Inside a small petrol engine's muffler, something must stop the exhaust from shooting straight from the inlet pipe to the tail pipe.

- Muffler shell: round, 124 mm bore, 1.5 mm stainless wall
- The inlet pipe, 38 mm outside and 34 mm inside, ends on the shell's axis, 70 mm before this part.
- The tail pipe, of the same size and also on the axis, begins about 80 mm behind it.
- Open area: at least 1.2 times the bore of the inlet pipe, so that the engine isn't throttled
- Hot, pulsing gas, with condensate after each stop
- It must stay fixed in the shell for the muffler's life, without rattling.
- Needed: 150 a year

The gas arrives as a jet on the axis, so the middle has to be solid and the openings belong near the rim. A flat disc does this: the jet strikes it, spreads, passes through the holes and has to gather again at the tail pipe.

Twelve holes of 12 mm lie on an 88 mm circle. They leave a blind middle 76 mm across, twice the pipe's outside diameter. Their area is 12 x 113 = 1,357 mm², against 908 mm² in the pipe's bore, or 1.5 times. Between the holes 11 mm of metal remains, and nearly 12 mm outside them.

The disc is 2 mm stainless 304, the same kind of steel as the shell, so it welds to it readily and bears the condensate. At 123.7 mm it slides into the 124 mm bore with 0.15 mm all round, close enough to weld without filling a gap. Laser cutting makes the rim and all the holes in one go.

The part in CadQuery (millimetres):

```python
"""Muffler baffle."""

import cadquery as cq

MUFFLER_D = 127
MUFFLER_WALL = 1.5

result = (
    cq.Workplane("XY")
    .circle(MUFFLER_D / 2 - MUFFLER_WALL - 0.15)
    .polarArray(88 / 2, 0, 360, 12)
    .circle(12 / 2)
    .extrude(2)
)
```
